- Toothed ring in a hand hoist's load brake. Friction discs clamp it from both sides, and a pawl stops it turning back.
- Fits over a bush of 32 mm outside diameter and 7.2 mm length.
- Discs: 66 mm across, pressed on with 10.4 kN; they need flat, parallel faces.
- Pawl: 7.5 mm thick, with a flat end that lies radially and reaches in to 34.7 mm from the ring's axis.
- The chamber wall is 40 mm from the axis.
- One turn lifts the load by 114.6 mm, and the pawl must catch it within 6 mm.
- Holding torque: 130 N m where the chain's lever is longest, and 1.5 times that without yield.
- 3,000 a year, from a shop that stocks 7.94 mm plate.

Catching within 6 mm needs at least 20 teeth; I take 24, which gives 4.8 mm.

The discs and the chamber fix the ring's radii. The roots lie at 34 mm, 1 mm outside the discs, so the whole friction face stays unbroken. The tips lie at 38 mm, 2 mm inside the chamber wall. The pawl then overlaps each tooth by 3.3 mm.

Tooth faces are radial, to lie flat on the pawl's end. The force is 130 N m / 36 mm = 3.6 kN, or 146 MPa on 3.3 × 7.5 mm. The backs slope over nearly the whole pitch, so a tooth is about 8.9 mm wide at its root and sees only 54 MPa in shear. Root corners have 0.5 mm radii.

A flat outline suits laser cutting from the 7.94 mm plate. The steel is 16MnCr5, case hardened against the pawl's blows. The faces are then ground to 7.5 mm and the bore to size for the bush.

The model, in FreeCAD:

```python
"""Ratchet."""

from math import cos, hypot, radians, sin

import FreeCAD as App
import Part
from FreeCAD import Vector

FLANGE_Y = 40
DISC_T = 3
RATCHET_T = 7.5
RATCHET_Y = FLANGE_Y + DISC_T
RATCHET_BUSH = (25, 32, RATCHET_T - 0.3)
TEETH, TIP_R, ROOT_R, TOOTH_AT = 24, 38, 34, 18


def polar(r, angle):
    return Vector(r * cos(radians(angle)), RATCHET_Y, r * sin(radians(angle)))


def ratchet_outline():
    return [
        polar(r, TOOTH_AT + i * 360 / TEETH + a)
        for i in range(TEETH)
        for r, a in ((TIP_R, -1.5), (TIP_R, 0), (ROOT_R, 0))
    ]


points = ratchet_outline()
outline = Part.makePolygon(points + points[:1])
ratchet = Part.Face(outline).extrude(Vector(0, RATCHET_T, 0))

root_edges = [
    e
    for e in ratchet.Edges
    if all(hypot(v.X, v.Z) < (ROOT_R + TIP_R) / 2 for v in e.Vertexes)
]
ratchet = ratchet.makeFillet(0.5, root_edges)

bore = Part.makeCylinder(
    RATCHET_BUSH[1] / 2, RATCHET_T + 2, Vector(0, RATCHET_Y - 1, 0), Vector(0, 1, 0)
)
ratchet = ratchet.cut(bore)

result = ratchet
Part.show(result)
```
